- Joins a drone's motor to the end of its arm. 360 a year.
- Datum: motor axis and arm axis; x outwards, z towards the motor.
- Arm: 14 mm tube ending at x = −30, with a 2 mm cross hole at x = −34 for a dowel that keeps the motor upright to the arm.
- A separate cap closes over the tube from z = 0.5, so that a gap is left to draw the clamp tight, with screws at x = −32.5 and −53.5, y = ±11.2.
- Motor plate: underside at z = 3, M2 screws at (−19, ±13.6) and (17.5, ±14.3).
- Speed controller: against z = −4, screws at (0, ±10.2). Its wires go up to the motor and back into the tube, and it needs air.
- A cover below shares the screws at x = −32.5 and 17.5.
- Load: 14 N along the motor axis, either way, and 0.28 N m about it.
- Outdoors.

Half a tube clamp, a ring and ten screw points in one piece would take many milling set-ups. Powder-printed PA12 needs no tool, and 360 a year would hardly repay a mould.

The pod part is an open ring, so wires and air pass straight through between controller and motor. Its sides are 3 mm wide and 7 mm high. Thrust bends them with 14 × 22 = 308 N mm, about 6 MPa over the two, which nylon carries easily.

The lower half of the clamp holds 28 mm of tube and stops at the tube's centreline, leaving the upper half to the cap. A notch at the tube's end lets the wires out.

Printing alone would not set the motor upright. The dowel's hole is therefore reamed in a jig, square to the motor's seat, to 1.97 mm for a press fit. The plate's inner screws get metal inserts; the controller's screws cut their own threads.

The model, in CadQuery:

```python
"""Motor mount."""

import cadquery as cq

TUBE_D = 14
M2_CLEAR = 2.3
M2_INSERT = 3
TAPPING_PILOT = 1.8
NYLON_PIN_HOLE = 1.97
POD_HALF = [(-35.5, 9), (-35.5, 13.2), (-30, 14.4), (-23, 17), (7, 17), (18, 18), (27, 16), (33.5, 8.7)]
FRAME_BOTTOM, FRAME_TOP, FRAME_BACK, FRAME_WALL = -4, 3, -27.8, 3
MOTOR_PLATE_T = 1.52
MOTOR_SEAT = FRAME_TOP + MOTOR_PLATE_T
NOSE_FROM, NOSE_TOP, NOSE_RIDGE = 23, 8.5, [(23, 11.5), (24.7, 11.2), (29, 6.8)]
COLLAR_FROM, COLLAR_SIZE, COLLAR_FLAT, COLLAR_RING, TUBE_END = -58, 18, 8.4, 1.5, -30
COLLAR_SCREWS, COLLAR_SIDE, BOSS_R, COLLAR_PIN_X = (-53.5, -32.5), 11.2, 2.9, -34
COLLAR_RIB, COLLAR_BOSS_H = [(8.5, 4.2), (11, 2.6)], 5.5  # a rib runs along each side of the split
NOSE_SCREW, PLATE_SCREW = (17.5, 14.3), (-19, 13.6)
ESC_SCREW_Y = 10.2


def about_x(half):
    """A closed outline from its half on the +y side."""
    return [(x, -y) for x, y in half] + half[::-1]


def about_y(half):
    """A closed outline from its half on the +x side."""
    return half + [(-x, y) for x, y in half[::-1]]


def pair(x, y):
    return [(x, y), (x, -y)]


def pins(d, points, start, end):
    """Upright round pins between two heights."""
    return cq.Workplane("XY", origin=(0, 0, start)).pushPoints(points).circle(d / 2).extrude(end - start)


def prism(points, start, end, plane="XY"):
    return cq.Workplane(plane).workplane(offset=start).polyline(points).close().extrude(end - start)


def block(x, width, z):
    """A box between limits in x and z, centred on y."""
    return cq.Workplane("XY", origin=(x[0], 0, z[0])).box(
        x[1] - x[0], width, z[1] - z[0], centered=(False, True, False)
    )


COVER_SCREWS = pair(COLLAR_SCREWS[1], COLLAR_SIDE) + pair(*NOSE_SCREW)


def octagon(width, height, flat):
    return about_y([(flat / 2, -height / 2), (width / 2, -flat / 2), (width / 2, flat / 2), (flat / 2, height / 2)])


def collar():
    """The whole tube collar, before it is split and bored."""
    ring = cq.Workplane("YZ", origin=(COLLAR_FROM, 0, 0)).circle((COLLAR_SIZE + 1.6) / 2).extrude(COLLAR_RING)
    ribs = prism(about_y([(y, -z) for y, z in COLLAR_RIB] + COLLAR_RIB[::-1]), *COLLAR_SCREWS, "YZ")
    return (
        prism(octagon(COLLAR_SIZE, COLLAR_SIZE, COLLAR_FLAT), COLLAR_FROM + COLLAR_RING, FRAME_BACK, "YZ")
        .union(ring)
        .union(ribs)
    )


def make_frame():
    (x0, y0), (x1, y1) = POD_HALF[-3:-1]
    nose_half = [(NOSE_FROM, y1 + (x1 - NOSE_FROM) * (y0 - y1) / (x1 - x0)), *POD_HALF[-2:]]
    nose = (
        cq.Workplane("XY", origin=(0, 0, MOTOR_SEAT))
        .polyline(about_x(nose_half))
        .close()
        .workplane(offset=NOSE_TOP - MOTOR_SEAT)
        .polyline(about_x(NOSE_RIDGE))
        .close()
        .loft(ruled=True)
    )
    inside = about_x([(FRAME_BACK + FRAME_WALL, 9), (-22, 14), (14, 14), (25, 13), (30, 7)])
    esc_bosses = (
        cq.Workplane("XY", origin=(0, 0, FRAME_BOTTOM))
        .pushPoints(pair(0, ESC_SCREW_Y + 1.5))
        .rect(5, 8)
        .extrude(FRAME_TOP - FRAME_BOTTOM)
        .edges("|Z")
        .fillet(2)
    )
    return (
        prism(about_x(POD_HALF), FRAME_BOTTOM, MOTOR_SEAT)
        .union(nose)
        .cut(block((-40, NOSE_FROM), 40, (FRAME_TOP, NOSE_TOP)))
        .cut(prism(inside, FRAME_BOTTOM, FRAME_TOP))
        .union(pins(2 * BOSS_R, pair(*NOSE_SCREW) + pair(*PLATE_SCREW), FRAME_BOTTOM, FRAME_TOP))
        .union(esc_bosses)
    )


def make_motor_mount():
    collar_bosses = (
        cq.Workplane("XY", origin=(COLLAR_SCREWS[0], 0, -COLLAR_BOSS_H))
        .slot2D(2 * COLLAR_SIDE + 2 * BOSS_R, 2 * BOSS_R, 90)
        .extrude(COLLAR_BOSS_H)
    )
    collar_bore = cq.Workplane("YZ", origin=(COLLAR_FROM, 0, 0)).circle(TUBE_D / 2).extrude(TUBE_END - COLLAR_FROM)
    return (
        make_frame()
        .union(collar())
        .union(collar_bosses)
        .cut(block((COLLAR_FROM, FRAME_BACK), 40, (0, 20)))
        .cut(collar_bore)
        .cut(block((TUBE_END, FRAME_BACK + FRAME_WALL + 1), 9, (-2.8, FRAME_TOP)))
        .cut(pins(M2_CLEAR, COVER_SCREWS + pair(*PLATE_SCREW), -COLLAR_BOSS_H, FRAME_TOP))
        .cut(pins(TAPPING_PILOT, pair(COLLAR_SCREWS[0], COLLAR_SIDE), -COLLAR_BOSS_H, 0))
        .cut(pins(M2_INSERT, pair(*PLATE_SCREW), FRAME_TOP - 4, FRAME_TOP))
        .cut(pins(TAPPING_PILOT, pair(0, ESC_SCREW_Y), FRAME_BOTTOM, FRAME_TOP))
        .cut(pins(NYLON_PIN_HOLE, [(COLLAR_PIN_X, 0)], -COLLAR_SIZE / 2, 0))
    )


result = make_motor_mount()
```
